An anchor that swells with air and lets a crawling robot hold on inside the gut: please design the part that swells.

It sits on a hard spool. From the spool's first seat, x = 0, there are two seats of 11 mm diameter at x 0–2 and x 12–14 mm. On the inner side of each stands a bead of 11.4 mm, and between the beads the spool is 10.8 mm. Air enters in the middle.

Over it lies a slit film sleeve with a bore of 12.6 mm. At rest the part must not press on the sleeve. At 35 kPa it has to open the sleeve to about 16 mm, and a relief valve limits the pressure to 40 kPa. Both ends must stay tight through some 200 fillings in one trip, warm and wet. A binding over each end may stand up to 12.4 mm across.

There are two in each robot, so 120 a year.

Opening from rest to 16 mm takes a soft, elastic skin, so this is Shore 30 A silicone with a 0.5 mm wall.

The middle is 12.4 mm outside, which leaves 0.2 mm on the diameter under the sleeve. Starting that wide keeps the stretch at 16 mm to 16 / 12.4, or 29%. The 11.4 mm bore there also stands clear of the spool's waist, so air spreads easily.

Each end narrows over 0.6 mm to a cuff 2 mm long with a 10.8 mm bore. It stretches 2% onto its 11 mm seat, and the bead keeps it from creeping inward. The cuff's outside is 11.8 mm as moulded and 12.0 mm on its seat, which leaves 0.2 mm a side for a thread binding below the 12.4 mm limit.

It is moulded in two halves round a mandrel. The mandrel is 11.4 mm in the middle, so a cuff has to stretch by about 6% to strip off, which this rubber does easily.

The model, in CadQuery:

```python
"""Balloon. Here x = 0 lies 2 mm before the spool's first seat, so the seats are at x 2-4 and 14-16."""

import cadquery as cq

SLEEVE_D = 12.7
STRETCH = 0.2
WIDE_GAP = 0.3
HUB_LENGTH = 16
FLANGE_D, FLANGE_LENGTH = SLEEVE_D - WIDE_GAP, 2  # leaves 0.2 inside the sleeve's film and lap
SEAT_D = 11
CUFF_LENGTH = 2
BALLOON_WALL = 0.5
BALLOON_SHOULDER = 0.6
CUFF_D = SEAT_D - STRETCH + 2 * BALLOON_WALL


def outline(*points):
    """Half of a round piece's section, as (x, diameter)."""
    return cq.Workplane("XY").polyline([(x, d / 2) for x, d in points]).close()


def balloon_skin():
    start, end = FLANGE_LENGTH, HUB_LENGTH
    return [(start, CUFF_D), (start + CUFF_LENGTH, CUFF_D), (start + CUFF_LENGTH + BALLOON_SHOULDER, FLANGE_D),
            (end - CUFF_LENGTH - BALLOON_SHOULDER, FLANGE_D), (end - CUFF_LENGTH, CUFF_D), (end, CUFF_D)]


skin = balloon_skin()
balloon = outline(*skin, *[(x, d - 2 * BALLOON_WALL) for x, d in reversed(skin)]).revolve(360, (0, 0, 0), (1, 0, 0))

result = balloon
```
